Two 22 mm wheels of a robot sweeper are driven by one shaft, which a bevel gear turns at 167 rpm. Positions are along the shaft from the vertical swivel axis. The inner wheel's hub lies from −10.8 to −4.8 mm and the outer one's from 8.8 to 14.8 mm, both with 1.98 mm bores. The gear, with a 2.48 mm bore, lies from 3.2 to 8.8 mm, and the end of its hub, at 8.05 mm, runs in the bearing. A second bearing, with a 2.2 mm bore, is centred at −12.2 mm. All three are pressed on and must stop at these places. A pinion's teeth sweep round the swivel 2.42 mm above the shaft's axis. One wheel may carry 2 N. Stall torque is 40 N·mm, with 11.5 N on the gear's teeth at 3.5 mm. The product sells 200,000 a year.

Three pressed parts need three stops. A middle section 3.5 mm in diameter, from −4.8 to 3.2 mm, gives one shoulder to the inner wheel and one to the gear, and passes 0.67 mm below the pinion's teeth. The gear's seat is 2.5 mm in diameter. It steps down to 2 mm at 8.5 mm, just inside the gear's hub, so the outer wheel stops on the hub itself and not on the shaft.

The other end is also 2 mm and runs on to −13.3 mm, through the second bearing. The whole shaft is 28.1 mm long.

I have it cold headed from C10C wire, which forms all the steps without cutting, and knurled under the three hubs. At stall the 2 mm section sees 16 × 40 / (π × 2³) = 25 MPa in shear. The gear's 11.5 N puts 2.6 N on the second bearing, 7.4 mm from the inner wheel's shoulder, which adds about 25 MPa of bending there. A wheel's 2 N adds under 10 MPa.

The part in CadQuery (millimetres):

```python
"""Axle. Knurled under the crown gear and both wheels; the knurls swell the wire by 0.15 mm and are drawn plain. The inner wheel and the gear stop on its shoulders, the outer wheel on the gear's hub."""

import cadquery as cq

SHAFT_D = 2
LEAD_IN = 0.3
PIN_CHAMFER = 0.2
OUTER_WHEEL_Y = 11.8
INNER_WHEEL_Y = -7.8
WHEEL_HUB_L = 6
AXLE_D, GEAR_SEAT_D, AXLE_TAIL_Y = 3.5, 2.5, -13.3
MITRE_TOE = 3.2
CROWN_HUB = OUTER_WHEEL_Y - WHEEL_HUB_L / 2


def turned(points):
    """Revolves a section of (radius, z) points about z."""
    return cq.Workplane("XZ").polyline(points).close().revolve(360, (0, 0), (0, 1))


def stepped_shaft(steps):
    """The section of a headed shaft from its (diameter, z0, z1) steps, with chamfered ends."""
    side = [(d / 2, z) for d, z0, z1 in steps for z in (z0, z1)]
    (r0, z0), (r1, z1), c = side[0], side[-1], PIN_CHAMFER
    return [(0, z0), (r0 - c, z0), (r0, z0 + c), *side[1:-1], (r1, z1 - c), (r1 - c, z1), (0, z1)]


def axle_section():
    shoulder, step = INNER_WHEEL_Y + WHEEL_HUB_L / 2, CROWN_HUB - LEAD_IN
    return stepped_shaft([
        (SHAFT_D, AXLE_TAIL_Y, shoulder),
        (AXLE_D, shoulder, MITRE_TOE),
        (GEAR_SEAT_D, MITRE_TOE, step),
        (SHAFT_D, step, OUTER_WHEEL_Y + WHEEL_HUB_L / 2),
    ])


result = turned(axle_section())
```
